- A lid for the top of a control knob; it hides a lock nut and must come out again with a small blade.
- Datum: the ledge it rests on, 2.5 mm below the knob's top.
- Recess outline at the top: a circle of 25.42 mm radius, cut by six arcs of 12.58 radius centred 34.3 off the axis, the first at 30°. Corners are rounded by 0.8. It is 0.04 smaller all round at the ledge.
- Fixing points: two 13 x 3 mm windows, centred 15.85 either side of the axis, at 90° and 270° with their long sides across that line, through a web whose underside lies 20 below the datum.
- Free depth beneath the web: 5 mm.
- Between the windows, a screw end may reach the datum.
- Load: handling only. Indoors, 4,000 a year.

It needs to snap in, sit flush and survive being removed, which suits a single ABS moulding. Two slides in the mould form the faces behind the barbs.

The lid is 2.5 mm thick and follows the recess with 0.1 to 0.2 mm of play, so it cannot turn.

Two legs, 12 mm wide and 1.7 mm thick, reach down through the windows. Each has a barb standing out 0.6 mm under the web. Passing the window bends a leg by that 0.6 mm over 20 mm: a strain of 1.5 × 1.7 × 0.6 / 20² = 0.4%, low for ABS. The long legs make this possible; they also leave the middle free for the screw.

The barbs' backs slope by 30°, to let a firm pull slide them out instead of breaking them. This is too flat: dry ABS grips ABS with a friction of about 0.6 to 0.8, and tan 30° is only 0.58, so the barbs can lock. The slope must become 45°, with a tangent of 1, before the mould is made; the pull is then to be tested. A notch in the lid's edge, 5 mm wide and 1.5 mm deep, takes the blade. Chamfered leg ends find the windows, and 0.5 mm fillets relieve the roots.

The model, in CadQuery:

```python
"""Closure. The lid's underside lies at z = 0."""

from math import radians, tan
import cadquery as cq

CREASE_Z = 104.5
TOP_Z = 137.5
KNOB_D = 55
FLUTES = 6
FLUTE_R = 10.5
FLUTE_DEPTH = 3.7
FLUTE_BLEND = 2
DRAFT = 1
WEB_Z = 115
LID_T, LID_RIM, LID_PLAY = 2.5, 1.5, 0.15
LEG_SPAN, LEG_W, LEG_T, LEG_DRAFT = 33, 12, 1.7, 0.5  # the closure's two snap legs
BARB = 0.6
BARB_W = 9
BARB_L = 2.5
LEG_LEAD = 0.4
BARB_SLOPE, NOTCH_W, NOTCH_T = tan(radians(30)), 5, 1.5  # the 30 must become 45, so that a blade in the notch prises the barbs out over their sloped backs
LEG_L = TOP_Z - LID_T - WEB_Z


def lean(height):
    return height * tan(radians(DRAFT))


def outline(z, inset, blend):
    """The knob's outline at z, set in by inset, its corners rounded by blend."""
    return (
        cq.Sketch()
        .circle(KNOB_D / 2 - inset)
        .parray(KNOB_D / 2 - FLUTE_DEPTH + FLUTE_R, 0, 360, FLUTES)
        .circle(FLUTE_R + inset, mode="s")
        .reset()
        .vertices()
        .fillet(blend)
        .moved(cq.Location((0, 0, z), (0, 0, 1), 180 / FLUTES))
    )


def fluted(height, inset=0):
    """The knob's outline, set in by inset at z = 0 and drawn up from there with draft."""
    blend = max(FLUTE_BLEND - inset, 0.8)
    return (
        cq.Workplane("XY")
        .placeSketch(
            outline(0, inset, blend),
            outline(height, inset + lean(height), blend - lean(height)),
        )
        .loft(ruled=True)
    )


face, inset = (LEG_SPAN + LEG_T) / 2, lean(TOP_Z - CREASE_Z) + LID_RIM + LID_PLAY

notch = (
    cq.Workplane("XY")
    .box(2 * NOTCH_T, NOTCH_W, LID_T, centered=(True, True, False))
    .translate((inset - KNOB_D / 2, 0, 0))
)

leg_draft = 2 * (LEG_L + BARB_L) * tan(radians(LEG_DRAFT))
leg = (
    cq.Workplane("XY", origin=(0, LEG_SPAN / 2, 0))
    .rect(LEG_W, LEG_T)
    .workplane(offset=-(LEG_L + BARB_L))
    .rect(LEG_W - leg_draft, LEG_T - leg_draft)
    .loft(ruled=True)
)

barb = (
    cq.Workplane("YZ")
    .polyline(
        [
            (LEG_SPAN / 2, LEG_T / 2 * BARB_SLOPE - LEG_L),
            (LEG_SPAN / 2, -LEG_L - BARB_L),
            (face + BARB, -BARB * BARB_SLOPE - LEG_L),
        ]
    )
    .close()
    .extrude(BARB_W / 2, both=True)
)

closure = fluted(LID_T, inset).cut(notch).union(leg).union(leg.mirror("XZ"))
closure = closure.faces("<Z").edges().chamfer(LEG_LEAD)
# the roots of the legs and the notch's lower edges
closure = (
    closure.edges("%LINE")
    .filter(lambda e: abs(e.Center().z) < 0.01)
    .fillet(0.5)
)
closure = closure.union(barb).union(barb.mirror("XZ"))

result = closure
```
